- Job: clamp a vacuum port to its neighbour with the bolt holes at any angle. The ring is loose until bolted.
- Datum: the sealing face, where the neighbour's CF63 flange meets it: 113.5 mm across, eight M8 x 50 bolts on 92.2 mm, up to 19 mm thick.
- Inside sits a fixed insert with a rim 82.25 mm across. Its flat back lies 12.7 mm behind the datum and is 78.6 mm across.
- A copper gasket, 82.3 mm across and 2 mm thick, lies on the insert and must be held in from outside.
- Behind the insert runs a 63.5 mm tube, along which the ring slides back.
- The pull on the insert is about 85 kN.
- Helium must be able to reach the gasket when bolted.
- Air side only; baked at 450 °C.
- 300 a year.

One pocket, 82.5 mm across, does two jobs: it turns round the insert with 0.25 mm of play, and its wall confines the gasket. It is 12.7 mm deep, so the ring's face and the insert's back seat together.

The shoulder behind has a 67 mm bore, which clears the tube by 1.75 mm a side. It bears on the insert between 67 and 78.6 mm: 85 kN / 1,327 mm² = 64 MPa.

A thickness of 19 mm leaves 6.3 mm of shoulder, and still 12 mm of bolt for washer and nut. The weak place is the wall between the pocket and the 8.4 mm holes, only 0.65 mm, and 0.25 mm at the broken edges. The bolt circle and the gasket fix it, so the holes are drilled with care.

Two slots, 1.5 mm wide and 1.3 mm deep, let helium in below the clamped gasket. The ring is turned from 304 bar, then drilled and slotted on the mill.

The part in build123d (millimetres):

```python
"""Large bolt ring."""

from types import SimpleNamespace
from build123d import *

LARGE = SimpleNamespace(  # CF63 flange
    d=113.5, thick=17.5, ring_thick=19.0, ring_bore=67.0, tube=63.5, bore=60.3,
    holes=8, hole=8.4, circle=92.2, recess=82.5, knife=77.2, setback=9.5,
    pocket=12.7, seat=78.6, relief=0.5)  # the insert's back: its depth, its diameter, and the rim's relief a side
RIM_CHAMFER, EDGE_BREAK = 0.7, 0.2
GROOVE_R, GROOVE_DEPTH = 0.5, 0.3  # round the middle of each rim
SLOT_WIDTH, SLOT_DEPTH = 1.5, 1.3  # leak-check slots; they reach under the clamped gasket, which lies 1.0 deep


def corner(section, point):
    return section.vertices().sort_by_distance(point)[0]


def bolted_ring(cf, thick, inside):
    """What flanges and bolt rings share: grooved rim, bolt holes and leak-check slots. inside runs from back to front."""
    r = cf.d / 2
    with BuildPart() as ring:
        with BuildSketch(Plane.XZ) as section:
            Polygon((r, -thick), (r, 0), *inside[::-1], align=None)
            chamfer(section.vertices().group_by(Axis.X)[-1], RIM_CHAMFER)
            chamfer([corner(section, inside[0]), corner(section, inside[-1])], EDGE_BREAK)
            with Locations((r + GROOVE_R - GROOVE_DEPTH, -thick / 2)):
                Circle(GROOVE_R, mode=Mode.SUBTRACT)
        revolve()
        with PolarLocations(cf.circle / 2, cf.holes, start_angle=180 / cf.holes):
            Hole(cf.hole / 2)
        chamfer(ring.edges(Select.LAST).filter_by(GeomType.CIRCLE), EDGE_BREAK)
        with BuildSketch():
            with PolarLocations((cf.d + cf.recess) / 4, 2):
                SlotCenterToCenter((cf.d - cf.recess) / 2, SLOT_WIDTH)
        extrude(amount=-SLOT_DEPTH, mode=Mode.SUBTRACT)
    return ring.part


cf = LARGE

r, bore = cf.recess / 2, cf.ring_bore / 2

result = bolted_ring(cf, cf.ring_thick, [(bore, -cf.ring_thick), (bore, -cf.pocket), (r, -cf.pocket), (r, 0)])
```
